Each card has two internal drive-cable sockets, and this part guides and latches the plug ahead of a bought receptacle, 200,000 times a year. From the middle of its mouth on the board's top face, with y pointing out toward the plug, the receptacle's front is at y −10.8 mm and its top at 6.4 mm height. The plug needs an opening 17.4 mm wide and 7.95 mm high, reduced to 6.4 mm for x ±4.7 to ±7.7 as a key. Its two latch barbs need openings of 2.1 × 0.9 mm at x ±2.75, y −1.5, and its top flange must be held down 0.7 mm above the receptacle at y −13.7. The 1.57 mm board has plated 1.0 mm holes at x ±8.85, y −1.6, −4.8 and −8. A cable tug of 25 N must stay off the receptacle.

Thin springy metal can guide, latch and solder in one piece, so the shell is 0.3 mm nickel silver from a progressive die, with no plating needed for solder.

It is a roof and two walls, 18 mm wide outside. Two lips folded down at the mouth form the key. Each latch window keeps a 1.05 mm web in front: half the tug bends it with 12.5 × 2.1 / 8 = 3.3 Nmm, about 60 MPa. An embossed rib stiffens the roof behind the windows.

A tongue 9.7 mm wide runs back from the roof and dips 15° to hold the plug's flange. Slits beside its root let it spring, and its end flares up.

Six legs in the walls' plane take the tug into the board. At 1.05 × 0.3 mm they measure 1.09 mm over the corners, so they press into the holes, and an eye lets each one give. They stay put until soldered.

The model, in FreeCAD:

```python
"""SAS shell."""

import FreeCAD as App
import Part
from FreeCAD import Vector
from math import atan2, cos, radians, sin, tan

SHELL_W, SHELL_L, LIP_X, LIP_W = 18, 9.6, 6.2, 3
STRIP = 0.3
STRIP_R = 0.3
SHELL_H = 8.25
LIP_H = 1.85
WINDOW_X, WINDOW_Y, WINDOW = 2.75, -1.5, (2.1, 0.9)
RIB_Y, RIB, RIB_H = -3.6, (7.6, 0.8), 0.35
TONGUE_W, TONGUE_ROOT, TONGUE_DIP, FLARE_L = 9.7, -10.5, -13.7, 1.2
TONGUE_ANGLE, FLARE_ANGLE = 15, 35
SLIT_W, SLIT_L = 0.5, 1.4
LEG_Y = (-1.6, -4.8, -8)
LEG_W = 1.05
LEG_L = 2.8
LEG_TIP, LEG_TAPER, EYE, EYE_Z = 0.5, 0.9, (1.4, 0.3), -1.1  # an eye lets each leg spring
SHELL_LEGS = [(s * (SHELL_W - STRIP) / 2, y) for s in (-1, 1) for y in LEG_Y]
UP = Vector(0, 0, 1)


def rounded(corners):
    """A face in the YZ plane from corners (y, z, radius)."""
    points = [Vector(0, y, z) for y, z, _ in corners]
    turns = []
    for i, (_, _, radius) in enumerate(corners):
        corner = points[i]
        start = middle = end = corner
        if radius:
            back = (points[i - 1] - corner).normalize()
            ahead = (points[(i + 1) % len(points)] - corner).normalize()
            half = back.getAngle(ahead) / 2
            start = corner + back * (radius / tan(half))
            middle = corner + (back + ahead).normalize() * (radius / sin(half) - radius)
            end = corner + ahead * (radius / tan(half))
        turns.append((radius, start, middle, end))
    edges = []
    for (radius, start, middle, end), following in zip(turns, turns[1:] + turns[:1]):
        if radius:
            edges.append(Part.Arc(start, middle, end).toShape())
        edges.append(Part.LineSegment(end, following[1]).toShape())
    return Part.Face(Part.Wire(edges))


def centred(face, width):
    """A face in the YZ plane, extruded half the width to each side."""
    return face.translated(Vector(-width / 2, 0, 0)).extrude(Vector(width, 0, 0))


def folded(middle, thickness, radius):
    """The section of bent sheet about its middle line."""
    headings = [atan2(v1 - v0, u1 - u0) for (u0, v0), (u1, v1) in zip(middle, middle[1:])]
    left, right = [], []
    for (u, v), a, b in zip(middle, headings[:1] + headings, headings + headings[-1:]):
        reach = thickness / 2 / cos((b - a) / 2)
        du, dv = -reach * sin((a + b) / 2), reach * cos((a + b) / 2)
        inner, outer = (radius, radius + thickness) if a != b else (0, 0)
        left.append((u + du, v + dv, inner if b > a else outer))
        right.append((u - du, v - dv, outer if b > a else inner))
    return rounded(left + right[::-1])


def tongue_line():
    """The middle line (y, z) of the shell's tongue, which dips to 0.7 over the receptacle and bears on the plug's top flange."""
    roof = SHELL_H - STRIP / 2
    low = roof - (TONGUE_ROOT - TONGUE_DIP) * tan(radians(TONGUE_ANGLE))
    tip = (TONGUE_DIP - FLARE_L * cos(radians(FLARE_ANGLE)), low + FLARE_L * sin(radians(FLARE_ANGLE)))
    return [tip, (TONGUE_DIP, low), (TONGUE_ROOT, roof), (-SHELL_L, roof)]


def leg_corners():
    """Corners (y, depth, radius) of a leg of the shell, from its front root round the pointed tip."""
    half = [(LEG_W / 2, 0, 0), (LEG_W / 2, LEG_L - LEG_TAPER, 0.3), (LEG_TIP / 2, LEG_L, 0.15)]
    return half + [(-y, depth, r) for y, depth, r in half[::-1]]


def opening(x, y, width, length, radius):
    """A cutter through the roof, centred on (x, y), with rounded corners."""
    box = Part.makeBox(width, length, STRIP, Vector(x - width / 2, y - length / 2, SHELL_H - STRIP))
    upright = [e for e in box.Edges if abs(e.tangentAt(e.FirstParameter).z) > 0.9]
    return box.makeFillet(radius, upright)


x, roof, lip = (SHELL_W - STRIP) / 2, SHELL_H - STRIP / 2, STRIP_R + STRIP / 2
section = folded([(-x, 0), (-x, roof), (x, roof), (x, 0)], STRIP, STRIP_R)
shell = section.rotated(Vector(), UP, -90).extrude(Vector(0, -SHELL_L, 0))

eye_r = EYE[1] / 2
eye_low, eye_high = EYE_Z - EYE[0] / 2 + eye_r, EYE_Z + EYE[0] / 2 - eye_r
eye = Part.Face(Part.Wire([
    Part.LineSegment(Vector(0, eye_r, eye_low), Vector(0, eye_r, eye_high)).toShape(),
    Part.Arc(Vector(0, eye_r, eye_high), Vector(0, 0, eye_high + eye_r), Vector(0, -eye_r, eye_high)).toShape(),
    Part.LineSegment(Vector(0, -eye_r, eye_high), Vector(0, -eye_r, eye_low)).toShape(),
    Part.Arc(Vector(0, -eye_r, eye_low), Vector(0, 0, eye_low - eye_r), Vector(0, eye_r, eye_low)).toShape(),
]))
leg = centred(rounded([(y, -depth, r) for y, depth, r in leg_corners()]), STRIP)
leg = leg.cut(centred(eye, 2 * STRIP))
legs = [leg.translated(Vector(u, v, 0)) for u, v in SHELL_LEGS]

tongue = centred(folded(tongue_line(), STRIP, STRIP_R), TONGUE_W)

# lips that key the plug
key = centred(folded([(-STRIP, roof), (lip, roof), (lip, SHELL_H - LIP_H)], STRIP, STRIP_R), LIP_W)
keys = [key.translated(Vector(s * LIP_X, 0, 0)) for s in (-1, 1)]
shell = shell.multiFuse(legs + [tongue] + keys).removeSplitter()

# latch windows, and slits beside the tongue
for s in (-1, 1):
    shell = shell.cut(opening(s * WINDOW_X, WINDOW_Y, WINDOW[0], WINDOW[1], 0.15))
    shell = shell.cut(opening(s * (TONGUE_W + SLIT_W) / 2, -SHELL_L, SLIT_W, 2 * SLIT_L, 0.2))

# embossed rib
rib_r, rib_l = RIB[1] / 2, RIB[0] - RIB[1]
foot = rib_r + RIB_H
bar = centred(rounded([(-foot, 0, 0), (foot, 0, 0), (rib_r, RIB_H, 0), (-rib_r, RIB_H, 0)]), rib_l)
end = Part.makeCone(foot, rib_r, RIB_H, Vector(), UP, 180).rotated(Vector(), UP, -90)
end = end.translated(Vector(rib_l / 2, 0, 0))
rib = bar.multiFuse([end, end.rotated(Vector(), UP, 180)]).removeSplitter()
rib = rib.translated(Vector(0, RIB_Y, SHELL_H))
shell = shell.fuse(rib).cut(rib.translated(Vector(0, 0, -STRIP)))

result = shell.removeSplitter()
Part.show(result)
```
